This worm drives the crank axle of a walking toy and must keep the toy from sinking when it is switched off.

Origin at the worm's middle, Z along its shaft. The shaft is a cross axle, 4.7 mm across with 1.82 mm arms, and the worm should slide on it freely. The wheel's axis lies 8 mm from the shaft's, at right angles to it, at Z = −4. The wheel is acetal with 8 teeth of module 1 and 25° flanks. It is 9.6 mm across the tips and 6.0 at the root, and its teeth are 1.72 mm thick on the 8 mm pitch circle. One turn of the worm moves it one tooth.

Acetal thrust faces stand at Z = ±8.1. The front one is a fixed ring from 6.2 to 7.3 mm across; the rear one turns with the shaft. Thrust reaches 66 N at stall, and speed is 275 rpm. Everything is greased. 30,000 a year.

One tooth a turn means a single thread with a lead of π mm. At a pitch radius of 4 mm it rises 1 in 8, about 7°, so friction above roughly 0.11 locks it. That needs a test with the grease.

PA6 runs against acetal at the wheel and at the front ring; the rear thrust face turns with the worm, so nothing rubs there. The worm is moulded in a split cavity, with a core from each end for the cross hole.

The tip is 9.6 mm and the root 6.2 mm across, which leaves 0.1 mm under the wheel's tips and at least 0.6 mm of wall over the cross hole. The thread's crest is only 0.4 mm wide, to make room for the thick wheel teeth.

At 15.8 mm long it floats 0.4 mm between the thrust faces. A round collar, 7.3 mm across and 0.8 thick, closes each end, so the thread's run-out never meets the ring. The ring's 12 mm² carry 66 N at under 6 MPa. The cross hole's arms are 2.1 mm wide, so it slides.

The part in FreeCAD (millimetres):

```python
"""Worm. Single start, right-handed; the groove crosses +X at z = 0."""

from math import pi, radians, sqrt, tan
import FreeCAD as App
import Part
from FreeCAD import Vector

BEAM_T = 7.8
CROSS, CROSS_ARM = 4.8, 1.8  # cross hole of the system
CROSS_LAND = 3.6
LEAD_IN = 0.3
DRAFT = 0.55
GATE_DIMPLE = (1.2, 0.2)
GAP = 0.1  # between moulded faces that lie together
SLOPE = tan(radians(DRAFT))
SIDES = (1, -1)
MODULE = 1
PRESSURE = 25
WORM_TIP, WORM_ROOT, WORM_LENGTH = 9.6, 6.2, 15.8
WORM_LEAD, WORM_LAND, WORM_CHAMFER = pi * MODULE, 0.4, 1.1
WORM_PLAY = 0.3  # it slides on its axle, between two thrust faces
WORM_COLLAR = 0.8  # a full thrust face at each end
WORM_GATE = Vector(3.4, 0, WORM_LENGTH / 2)
ORIGIN, Z = Vector(0, 0, 0), Vector(0, 0, 1)


def cone(diameter, low, high, way):
    """A drafted round about Z, of that diameter at low; way 1 widens upward and -1 narrows."""
    return Part.makeCone(diameter / 2, diameter / 2 + way * SLOPE * (high - low), high - low, Vector(0, 0, low))


def cross_socket(depth, land, play=0):
    """A cross hole from its floor at z = 0: parallel over its land, then drafted up to a mouth with a lead-in; play widens the arms, so that it slides."""
    half = (CROSS_ARM + play) / 2
    mouth = half + SLOPE * (depth - land)
    points = [(-half, 0), (half, 0), (half, land), (mouth, depth), (-mouth, depth), (-half, land), (-half, 0)]
    profile = Part.Face(Part.makePolygon([Vector(x, -CROSS, z) for x, z in points]))
    arm = profile.extrude(Vector(0, 2 * CROSS, 0))
    socket = arm.fuse(arm.rotated(ORIGIN, Z, 90)).removeSplitter()
    # the seam of the round stays between the arms
    socket = socket.common(cone(CROSS, 0, depth, 1).rotated(ORIGIN, Z, 45))
    lead_in = Part.makeCone(
        CROSS_ARM / sqrt(2), CROSS_ARM / sqrt(2) + 2 * LEAD_IN, LEAD_IN, Vector(0, 0, depth - LEAD_IN)
    )
    return socket.fuse(lead_in).removeSplitter()


def cross_hole(length=BEAM_T, play=0):
    socket = cross_socket(length / 2, CROSS_LAND / 2, play)
    return socket.fuse(socket.mirror(ORIGIN, Z)).removeSplitter()


flank = tan(radians(PRESSURE))
inner, outer = WORM_ROOT / 2, WORM_TIP / 2 + LEAD_IN
mouth = (WORM_LEAD - WORM_LAND) / 2 + LEAD_IN * flank
floor = mouth - (outer - inner) * flank
turns = int(WORM_LENGTH / WORM_LEAD / 2) + 1

# one groove over the whole length, with both its ends outside the worm
path = Part.Wire(Part.makeLongHelix(WORM_LEAD, 2 * turns * WORM_LEAD, inner, 0))
profile = Part.makePolygon([
    Vector(inner, 0, -floor),
    Vector(outer, 0, -mouth),
    Vector(outer, 0, mouth),
    Vector(inner, 0, floor),
    Vector(inner, 0, -floor),
])
groove = path.makePipeShell([profile], True, True)
groove.translate(Vector(0, 0, -turns * WORM_LEAD))

# the blank is longer by spare at each end, until the collars are on
spare = 0.1
length = WORM_LENGTH + 2 * spare
worm = Part.makeCylinder(WORM_TIP / 2, length, Vector(0, 0, -length / 2)).rotated(ORIGIN, Z, 45)
rims = [e for e in worm.Edges if isinstance(e.Curve, Part.Circle)]
worm = worm.makeChamfer(WORM_CHAMFER + spare, rims)
worm = worm.cut(groove)

height = WORM_COLLAR + spare
for side in SIDES:
    middle = side * (WORM_LENGTH - WORM_COLLAR + spare) / 2
    collar = Part.makeCylinder(WORM_TIP / 2 - WORM_CHAMFER - GAP / 2, height, Vector(0, 0, middle - height / 2))
    # the seam of the collar stays inside the thread
    worm = worm.fuse(collar.rotated(ORIGIN, Z, -45 * side))

# trim both ends flat
worm = worm.common(
    Part.makeBox(2 * WORM_TIP, 2 * WORM_TIP, WORM_LENGTH, Vector(-WORM_TIP, -WORM_TIP, -WORM_LENGTH / 2))
)
worm = worm.cut(cross_hole(WORM_LENGTH, WORM_PLAY))

# a step in the collar sinks the gate
worm = worm.cut(
    Part.makeBox(
        GATE_DIMPLE[0],
        WORM_TIP,
        2 * GATE_DIMPLE[1],
        WORM_GATE - Vector(GATE_DIMPLE[0] / 2, WORM_TIP / 2, GATE_DIMPLE[1]),
    )
)

result = worm
Part.show(result)
```
